- One of two upright plates that carry a retracting caster behind a machine's frame.
- Datum: the upper pin of the lift actuator, which hangs between the plates. A 22 mm boss for this pin sits in each plate.
- Two 40 mm square frame tubes run across, their rear faces 165 mm ahead of the pin, behind a 1.5 mm panel. The lower tube's top is 330 mm below the pin; the upper tube's underside is 30 mm below it.
- The leg's guide, a 60 mm square tube, fits between the plates. Its centre is 56 mm ahead of the pin, and it reaches from 380 to 190 mm below.
- A 2 mm web, folded to a channel, is welded between the plates ahead of the guide. Its rear face is 89 mm ahead of the pin, and it reaches from 320 to 40 mm below.
- The actuator pushes up with 2.5 kN, shared by both plates. The caster's wheel trails, and meets the floor up to 55 mm aft of the pin. The caster also takes side knocks of 860 N at the floor.
- Splash and grit; 120 a year.

The actuator's push tries to turn the plate about the frame. The floor answers it at the trailing wheel, 165 + 55 = 220 mm behind the tubes, and the guide passes the extra moment on to the plates: 1.25 kN × 220 mm = 275 N m. I take it with two tongues, 278 mm apart between centres, so each takes about 990 N fore and aft, besides its share of the upward push. The lower one lies on top of its tube and the upper one under its tube. Both pass through the panel and are welded.

The plate is 3 mm S235, laser-cut. Low down it is narrow and ends on the guide's side, 6 mm short of the guide's rear face, which leaves a ledge for the weld. Above the guide it widens aft to reach the actuator's boss, which sits in a 22.3 mm hole.

Side knocks are left to the box that both plates form with the pieces between them. A window of 44 × 200 mm opens the plate ahead of the guide.

The model, in CadQuery:

```python
"""Caster arm, drawn lying flat. Its origin is the actuator's pin; x points aft and y up."""

import cadquery as cq

TUBE = 40
HALF = TUBE / 2
MID_Z = 490
TOP_Z = 830
REAR_Y = 1090
FRAME_REAR = REAR_Y + HALF
REAR_PANEL_T = 1.5
ARM_TONGUE_L = 38
TONGUE_H = 22
ARM_TONGUE_Z = (MID_Z + HALF, TOP_Z - HALF - TONGUE_H)
CONSOLE_FRONT = FRAME_REAR + REAR_PANEL_T
CASTER_Y = 1275
CASTER_H = 240
LIFT = 200
FOOT_T = 8
FOOT_TOP = CASTER_H + FOOT_T
LEG_Y = CASTER_Y - 56
GUIDE = 60
GUIDE_WALL = 3
GUIDE_L = 190
BUSH_FLANGE = 4
OVERRUN = 8  # gap left between the leg's foot and the guide's lower bush when the caster is fully up
GUIDE_Z = FOOT_TOP + LIFT + OVERRUN + BUSH_FLANGE
ARM_T = 3
ARM_WINDOW = (44, 200)
WEB_Y = LEG_Y - GUIDE / 2 - 3
WEB_Z = (520, 800)
ACTUATOR_TOP = 840
ARM_BOSS_D = 22


def rounded(points, thickness):
    """A plate with corners (x, y) or (x, y, radius)."""
    plate = cq.Workplane("XY").polyline([p[:2] for p in points]).close().extrude(thickness)
    for x, y, r in (p for p in points if len(p) > 2):
        corner = cq.selectors.NearestToPointSelector((x, y, thickness / 2))
        plate = plate.edges("|Z").edges(corner).fillet(r)
    return plate


def tongues(front, length, heights, origin_z, thickness):
    """A plate's tongues, ahead of its front edge."""
    return (
        cq.Workplane("XY")
        .pushPoints([(front - length / 2, z - origin_z + TONGUE_H / 2) for z in heights])
        .rect(length, TONGUE_H)
        .extrude(thickness)
    )


front, low, top = CONSOLE_FRONT + 1 - CASTER_Y, MID_Z - HALF - ACTUATOR_TOP, 20
rear, knee = LEG_Y + GUIDE / 2 - 2 * GUIDE_WALL - CASTER_Y, GUIDE_Z + GUIDE_L - ACTUATOR_TOP

window = (
    cq.Workplane("XY")
    .center((front + WEB_Y - CASTER_Y) / 2, sum(WEB_Z) / 2 - ACTUATOR_TOP)
    .rect(*ARM_WINDOW)
    .extrude(ARM_T)
    .edges("|Z")
    .fillet(16)
)
boss_hole = cq.Workplane("XY").circle((ARM_BOSS_D + 0.3) / 2).extrude(ARM_T)

result = (
    rounded(
        [(front, low), (rear, low, 8), (rear, knee, 40), (24, -40, 30), (24, top, 18), (front, top)],
        ARM_T,
    )
    .union(tongues(front, ARM_TONGUE_L, ARM_TONGUE_Z, ACTUATOR_TOP, ARM_T))
    .cut(window)
    .cut(boss_hole)
)
```
